A folding toy's dinosaur head needs its inner frame: it joins the canopy above, the jaw below and the neck behind. Datum in mm: x rearward along the canopy's lower edge, z up, y from the middle.

- Canopy bosses at x 13, 25 and 42.3, y 0, from z 0 up, the rear two on a 1.6 spring plate; 2.3 × 8 screws with 4.4 heads enter from below.
- Neck: a tongue 9.4 wide on an axis at x 57.1, z 8.6. Behind this axis, from y ±5.2 outward, two saddles of the canopy, 3.45 in radius, back the frame. With the head down, a neck pad meets the frame at x 45.9, z −3.6 to −2.
- Jaw: a tongue 9.4 wide on an axis at x 37, z −7.2. Its rim lies at z −7, y ±9.6, and it opens 30°. Its teeth rise to z −3.6: on each side at x 12.3, 17.9 and 23.5, y ±8.8, and two in front at x 2.7, y ±2.
- Both pins are 2.5 × 14.5 steel, pressed in from the right. Each grips by a rolled knurl 2 long and 2.7 across.
- A spring prong 3.6 wide comes down between x 28.5 and 37.9.
- The frame drops into an opening 21.2 wide.
- 70 N pull on the head for ten seconds, forward or upward.
- It shows upper teeth. 100,000 a year.

Both hinges and all three screws lie close to the middle, so two upright webs do most of the work. They run from x 12 to the neck's axis, 9.8 mm apart, and end as a fork at each hinge. A forward pull of 70 N puts 35 N on each eye at the neck. Beside the hole that is about 8.5 mm² of plastic, or 4 MPa. An upward pull bends the webs and must be tested.

ABS, injection moulded, gives this frame and the teeth in one piece. The mould parts along the palate, and one slide forms the holes of both pins. They are 2.46 mm across, 0.24 mm under the pins' knurls, so the pins grip.

The lip and palate are 1.6 mm thick and 20.2 mm wide, which leaves 0.5 mm on each side of the opening. A cross rib ties each screw's well to both webs. A slot 4.2 mm wide lets the prong through to the jaw.

The part in build123d (millimetres):

```python
"""Skull."""

import math
from build123d import *

WALL = 1.6
DRAFT = 1
RIB_DRAFT = 0.6
RIB = 1.2
GAP = 0.3  # between shells that move
LEAD_IN = 0.4  # chamfer of posts, and of bores that a pin or post enters
FAR = 200  # reach of a cut that runs right through
LEFT, RIGHT = HANDS = (-1, 1)
HEAD = (91.5, 60)
JAW = (37, -7.2)
CLEAR_D = 2.6
WELL_D, WELL_WALL, SEAT = 4.9, 1, 1.5
PIN_D = 2.5
KNURL_GRIP = 0.04
CHEEK_IN = 4.9
CHEEK_OUT = 7.2
JAW_PRONG_HALF = 1.8
JAW_PRONG_ROOT = 28.5
DECK_AT, DECK_SLOPE = (36, 44), 7.5
HEAD_SCREWS, HEAD_SEAT = [13, 25, 42.3], -SEAT  # the rear two also clamp the head spring
SKULL_FRONT, SKULL_REAR, SKULL_HALF, SKULL_R = 0.3, 33, 10.1, 7
PALATE, PALATE_END, EYE_R, WEB_FRONT = -3.6, 45.9, 3.3, 12
JAW_RIM = -7
TOOTH_L, TOOTH_TIP, TOOTH_PITCH, TOOTH_COUNT, FANG_OUT = 3.8, 0.95, 5.6, 4, 2.6
UPPER_TOOTH_FROM = 9.5


def tan(degrees):
    return math.tan(math.radians(degrees))


def polar(centre, radius, degrees):
    return centre[0] + radius * math.cos(math.radians(degrees)), centre[1] + radius * math.sin(math.radians(degrees))


def swung(point, pivot, degrees):
    """The point turned about the pivot; positive lifts what lies behind the pivot."""
    dx, dz = point[0] - pivot[0], point[1] - pivot[1]
    return polar(pivot, math.hypot(dx, dz), math.degrees(math.atan2(dz, dx)) + degrees)


def to_deck(point):
    """A point (x, z) of the whole toy as distances along and above the canopy's lower edge."""
    return swung((point[0] - DECK_AT[0], point[1] - DECK_AT[1]), (0, 0), -DECK_SLOPE)


def side(out):
    """Sketch plane (x, z) at this distance to the left of the middle."""
    return Plane.XZ.offset(out)


def level(z):
    return Plane.XY.offset(z)


def both_sides(half):
    """A symmetric plan from the corners of one side."""
    return [*half, *[(c[0], -c[1], *c[2:]) for c in reversed(half)]]


def outline(corners, plane=Plane.XY, inset=0, eyes=()):
    """The face inside these corners, or inset from them, with a round eye at each (centre, radius)."""
    clockwise = sum(a[0] * b[1] - a[1] * b[0] for a, b in zip(corners, [*corners[1:], corners[0]])) < 0
    with BuildSketch(plane) as face:
        Polygon(*[c[:2] for c in corners[::-1 if clockwise else 1]], align=None)
        if inset:
            offset(amount=-inset, kind=Kind.INTERSECTION)
        for corner in (c for c in corners if len(c) > 2 and c[2] > inset + 0.2):
            fillet(face.vertices().sort_by_distance((*corner[:2], 0))[0], corner[2] - inset)
        for centre, radius in eyes:
            with Locations(centre):
                Circle(radius)
    return face.sketch


def box_corners(a0, a1, b0, b1):
    return [(a0, b0), (a1, b0), (a1, b1), (a0, b1)]


def across(corners, start, end, eyes=()):
    """A side outline extruded between two distances out."""
    with BuildPart() as prism:
        extrude(outline(corners, side(start), eyes=eyes), amount=end - start, dir=(0, -1, 0))
    return prism.part


def pillar(plane, at, d, length, taper=RIB_DRAFT):
    """A round boss or core pin that is d across on the plane and narrows along its length."""
    root = Plane(plane.from_local_coords(at), x_dir=plane.x_dir.rotate(Axis((0, 0, 0), plane.z_dir), 33), z_dir=plane.z_dir * length)
    with BuildPart(root) as pin:
        stand = (Align.CENTER, Align.CENTER, Align.MIN)
        if taper:
            Cone(d / 2, d / 2 - abs(length) * tan(taper), abs(length), align=stand)
        else:
            Cylinder(d / 2, abs(length), align=stand)
    return pin.part


def post(plane, at, d, length):
    """A round boss or core pin that is d across at its end on the plane and widens toward its root."""
    return pillar(plane.offset(length), at, d + 2 * abs(length) * tan(RIB_DRAFT), -length)


def bore(at, d, start, end):
    """A plain cylinder along y."""
    return pillar(side(start), at, d, end - start, taper=0)


def lead_in(at, d, out, way):
    """The chamfer of a bore along y whose mouth lies at this distance out, and which runs that way."""
    return pillar(side(out), at, d + 2 * LEAD_IN, way * (LEAD_IN + 0.1), taper=45)


def fork_bore(at, outer, end, d=PIN_D):
    """The hole of a hinge pin, which enters the fork's outer face on the right and ends at this distance to the left."""
    return bore(at, d - KNURL_GRIP, -outer - 0.1, end) + lead_in(at, d - KNURL_GRIP, -outer - 0.1, 1)


def cheek(corners, inner, outer, parting, eyes=()):
    """An upright plate with this side outline, thickest at the parting and drafted both ways from it."""
    low, high = min(c[1] for c in corners) - 4, max(c[1] for c in corners) + 4
    section = [(-y + way * abs(z - parting) * tan(RIB_DRAFT), z)
               for y, way, heights in ((outer, 1, (low, parting, high)), (inner, -1, (high, parting, low))) for z in heights]
    with BuildPart() as plate:
        add(across(corners, inner - 1, outer + 1, eyes))
        extrude(outline(section, Plane.YZ), amount=FAR, both=True, mode=Mode.INTERSECT)
    return plate.part


def screw_well(plane, at, depth):
    """A tube and the hollow in it, for a screw whose head bears on the plane and whose shank points along its normal."""
    tube = post(plane.offset(SEAT), at, WELL_D + 2 * WELL_WALL, -depth - SEAT)
    return tube, [post(plane, at, WELL_D, -depth - 1), pillar(plane, at, CLEAR_D, SEAT, taper=0)]


def teeth(front, half, first, count, root, tip):
    """Blunt teeth on a rim: a row on each side, and two in front."""
    row = [(first + k * TOOTH_PITCH, hand * (half - WALL / 2), 0) for k in range(count) for hand in HANDS]
    fangs = [(front + WALL / 2 + 0.1, hand * FANG_OUT / 1.3, 90) for hand in HANDS]
    with BuildPart() as set_of:
        for x, y, turn in row + fangs:
            for z, length, width in ((root, TOOTH_L - 0.6 * bool(turn), WALL - 0.2), (tip, TOOTH_TIP, TOOTH_TIP)):
                with BuildSketch(level(z)):
                    with Locations((x, y)):
                        RectangleRounded(length, width, 0.3, rotation=turn)
            loft()
    return set_of.part


pivot = to_deck(HEAD)
plan = both_sides([(SKULL_FRONT, SKULL_HALF, SKULL_R), (SKULL_REAR, SKULL_HALF, 1)])
with BuildPart() as skull:
    # upper lip and palate
    extrude(outline(plan, level(PALATE)), amount=-PALATE, taper=DRAFT)
    extrude(outline(plan, level(0), WALL), amount=PALATE + WALL, taper=DRAFT, mode=Mode.SUBTRACT)
    extrude(outline(box_corners(SKULL_REAR - 1, PALATE_END, -CHEEK_IN - 1, CHEEK_IN + 1), level(PALATE)), amount=WALL)
    add(teeth(SKULL_FRONT, SKULL_HALF, UPPER_TOOTH_FROM, TOOTH_COUNT, PALATE, JAW_RIM + GAP))
    # two webs run the skull's length, and end as the fork of the jaw below and the fork of the neck behind
    plate = [(WEB_FRONT, PALATE), (JAW[0] - EYE_R - 0.2, PALATE), polar(JAW, EYE_R, 183), polar(JAW, EYE_R, 320), (PALATE_END - 1.5, PALATE),
             (PALATE_END, PALATE), polar(pivot, EYE_R, 305), polar(pivot, EYE_R, 105), (WEB_FRONT + 0.2, -GAP)]
    eyes = [(JAW, EYE_R), (pivot, EYE_R)]
    add([cheek(plate, CHEEK_IN, CHEEK_OUT, PALATE, eyes), cheek(plate, -CHEEK_OUT, -CHEEK_IN, PALATE, eyes)])
    add([fork_bore(at, CHEEK_OUT, CHEEK_OUT + 1) for at in (JAW, pivot)], mode=Mode.SUBTRACT)
    # a cross rib ties each screw's well to the webs
    for x in HEAD_SCREWS:
        tube, holes = screw_well(level(HEAD_SEAT), (x, 0), HEAD_SEAT - PALATE)
        extrude(outline(box_corners(x - RIB, x + RIB, -CHEEK_IN - 1, CHEEK_IN + 1), level(PALATE)), amount=-PALATE, taper=DRAFT)
        add(tube)
        add(holes, mode=Mode.SUBTRACT)
    # the jaw's prong passes through here
    half = JAW_PRONG_HALF + GAP
    extrude(outline(box_corners(JAW_PRONG_ROOT + GAP, JAW[0] + 1.5, -half, half), level(PALATE)), amount=-PALATE, taper=-DRAFT, mode=Mode.SUBTRACT)

result = skull.part
```
